- The strap behind the calf closes the cuff of a powered ankle brace. This piece spreads its pull over the muscle.
- Datum: ankle axis, z up.
- Strap: 2 mm fabric, z = 160 to 198. Its inner face runs round the calf with a 58.9 mm radius through 80°, 6 mm straight, 32 mm radius through 50°, then 3 mm to the cuff's edge. The pad is sewn to it.
- At the other end, a 38 mm gap to the cuff must stay free, because it closes when the strap is tightened.
- Cuff on the front side: z = 160 to 229.
- Pull: 70 N at each toe lift, 168 N once.
- Worn over a sock or skin; sweat. It must bend with the strap.
- 2 a year.

A 38 mm strap alone would press on a narrow band of the calf. The pad is 71 mm high, from z = 157 to 228, nearly twice the strap. But the strap backs only 38 mm of it, and soft foam carries load no more than about its own thickness past an edge: 3 mm below, where the pad ends, and 5 mm above. That makes 46 mm. The pad's face spans about 84 mm across the leg, so 70 N presses with 70 / (84 x 46) = 0.018 MPa, about a sixth less than the bare strap would give. That is below a blood-pressure cuff's squeeze and lasts only for the toe lift, but the single 168 N gives 0.043 MPa, about twice that squeeze. So the pad as drawn cushions the strap but hardly spreads its pull, which is what it is for. Its upper 25 mm carries next to nothing. Two things must change. Stiff upright stays, side by side between strap and foam, must back the foam over its full height; they still let it bend round the calf. And the pad must sit 13.5 mm lower, from z = 143.5 to 214.5, so that the strap pulls at its mid-height and doesn't tip it. Then 70 N presses with 70 / (84 x 71) = 0.012 MPa, about half of what the bare strap would give. The lower edge hangs 3 mm below the strap, so the fabric's edge doesn't touch the leg.

Foam of 5 mm is soft enough to follow the curve and thick enough to cushion the strap's edges. It is a plain rectangle cut from sheet, which takes its bend from the strap it is sewn to.

Its length follows the strap's inner face: 82 + 6 + 28 + 3, or about 119 mm. At the gap it ends level with the strap, so the 38 mm stay free when the closure is pulled tight.

CAD program (FreeCAD, mm):

```python
"""Calf pad.

z = 0 is its lower edge, 157 above the ankle axis. The origin lies at the cuff's edge across the gap, and x runs to the rear.
"""

import math
import FreeCAD as App
import Part
from FreeCAD import Vector

SLIDER_BACK = 17.5
CUFF_START = 8
CUFF_RUN = [(50, 44), 23.5, (22, 98), 62, (38, 38)]  # the cuff's outer face: (radius, angle) bends and straight lengths
STRAP_T = 2
STRAP_CORNER, STRAP_FLAT = (34, 50), 6
CALF_PAD_T, CALF_PAD_Z = 5, (157, 228)


def polar(r, angle):
    return Vector(r * math.cos(math.radians(angle)), r * math.sin(math.radians(angle)), 0)


def trace(start, run, inset=0):
    """Follows a run from start, heading +x and turning left. Gives each stretch's points, inset to the left of it."""
    point, heading, stretches = Vector(start[0], start[1], 0), 0, []
    for step in run:
        if isinstance(step, tuple):
            radius, angle = step
            centre = point + polar(radius, heading + 90)
            stretches.append([centre + polar(radius - inset, heading - 90 + angle * k / 2) for k in range(3)])
            heading += angle
            point = centre + polar(radius, heading - 90)
        else:
            stretches.append([point + polar(step * k, heading) + polar(inset, heading + 90) for k in range(2)])
            point = point + polar(step, heading)
    return stretches


def band(start, run, inset, thickness):
    """The section of a strip that follows a run."""
    outer, inner = trace(start, run, inset), trace(start, run, inset + thickness)
    edges = []
    for points in (*outer, *inner, (outer[0][0], inner[0][0]), (outer[-1][-1], inner[-1][-1])):
        curve = Part.Arc(*points) if len(points) == 3 else Part.LineSegment(*points)
        edges.append(curve.toShape())
    return Part.Face(Part.Wire(Part.sortEdges(edges)[0]))


CUFF_INNER_Y = trace((CUFF_START, SLIDER_BACK), CUFF_RUN)[-1][-1].y
STRAP_SPAN = CUFF_INNER_Y + STRAP_T - SLIDER_BACK
STRAP_BACK_R = STRAP_CORNER[0] + (STRAP_SPAN / 2 - STRAP_CORNER[0] - STRAP_FLAT * math.sin(math.radians(STRAP_CORNER[1]))) / math.cos(math.radians(STRAP_CORNER[1]))
SLACK_RUN = [STRAP_FLAT / 2, STRAP_CORNER, STRAP_FLAT]
STRAP_END = App.Placement(trace((0, 0), SLACK_RUN)[-1][-1], App.Rotation(Vector(0, 0, 1), STRAP_CORNER[1]))
CALF_BENDS = [(STRAP_BACK_R, 180 - 2 * STRAP_CORNER[1]), STRAP_FLAT, STRAP_CORNER]
CALF_RUN = [*CALF_BENDS, STRAP_FLAT / 2]

section = band((0, 0), CALF_RUN, STRAP_T, CALF_PAD_T)
section.Placement = STRAP_END
pad = section.extrude(Vector(0, 0, CALF_PAD_Z[1] - CALF_PAD_Z[0]))

result = pad
Part.show(result)
```
